- Twelve stator coils, four to a phase, are linked by sleeved wires 0.8 mm thick. This part keeps the three phases apart until the winding is potted.
- Datum: the plane on which it rests, z = 0, 1 mm above the coil heads; motor's axis.
- Coils every 30 degrees, from 24 to 31.4 mm radius. Their wires rise 7 degrees to either side of each coil's middle.
- Between the coils, at 22.4 to 24 mm radius, the insulator below has gaps 5.4 mm wide at the inside, over 2 mm deep.
- Plug sockets stand above, at z = 3.
- A potting mandrel of 43.6 mm fills the bore.
- 560 V link voltage, 130 C, resin all round.
- 10,000 a year.

Three phases cross over the same coils, so each gets a track of its own. The ring is moulded in PPS-GF40, which bears the heat and bonds into the resin.

A hoop from 22.4 to 24 mm radius carries twelve combs, one over each coil. Each comb is 4.4 mm wide, which leaves the wires free to come up on both sides. Three channels at 24.6, 26.8 and 29 mm radius cross the combs. They are 1.2 mm wide for a 0.8 mm wire and 1.8 mm deep, with 1 mm of plastic between phases and 1.2 mm beneath. The links lie below the top face, so the sockets can stand on it.

Three feet, 5.4 mm wide and 2 mm deep, drop into the insulator's gaps. They centre and clock the ring without screws, and the resin then holds it. All channels open upward, so the mould needs no slides.

CAD program (build123d, mm):

```python
"""Connection ring."""

from build123d import *

LEAD_IN = 0.5
TIP_FILLET = 0.5
TEETH = 12
HALF_PITCH = 180 / TEETH
INSULATOR_T = 1.6
COIL_FROM = 24
LINK_RING_H = 3
COMB_W = 4.4
CHANNEL_W = 1.2
CHANNEL_H = 1.8
LINK_RING_FOOT = (1.2, 5.4, 2)
CHANNEL_RADII = (24.6, 26.8, 29)
HANGING = (Align.CENTER, Align.CENTER, Align.MAX)


def half_section(points):
    """A half section through (radius, z) or (radius, z, fillet), to be revolved about z."""
    with BuildSketch(Plane.XZ) as section:
        with BuildLine():
            Polyline([p[:2] for p in points], close=True)
        make_face()
        for r, z, radius in (p for p in points if len(p) == 3):
            fillet(section.vertices().sort_by_distance((r, z, 0))[0], radius)
    return section.sketch


def ring_section(bore, outside, start, end):
    return half_section([(bore / 2, start), (outside / 2, start), (outside / 2, end), (bore / 2, end)])


hoop, rim_r = COIL_FROM - INSULATOR_T, CHANNEL_RADII[-1] + 1.5 * CHANNEL_W
with BuildPart() as ring:
    with BuildSketch() as plan:  # a hoop with a comb over each coil; the wires come up between the combs
        Circle(COIL_FROM)
        with PolarLocations(rim_r, TEETH):
            Rectangle(rim_r - hoop, COMB_W, align=(Align.MAX, Align.CENTER))
        fillet(plan.vertices(), TIP_FILLET)
        Circle(hoop, mode=Mode.SUBTRACT)
    extrude(amount=LINK_RING_H)
    for r in CHANNEL_RADII:
        revolve(ring_section(2 * r - CHANNEL_W, 2 * r + CHANNEL_W, LINK_RING_H - CHANNEL_H, LINK_RING_H), mode=Mode.SUBTRACT)
    with PolarLocations(COIL_FROM - INSULATOR_T / 2, 3, HALF_PITCH):
        Box(*LINK_RING_FOOT, align=HANGING)  # between the insulator's guards, these centre and clock it
    chamfer(ring.edges().group_by(Axis.Z)[0].group_by(SortBy.LENGTH)[0], LEAD_IN)

result = ring.part
```
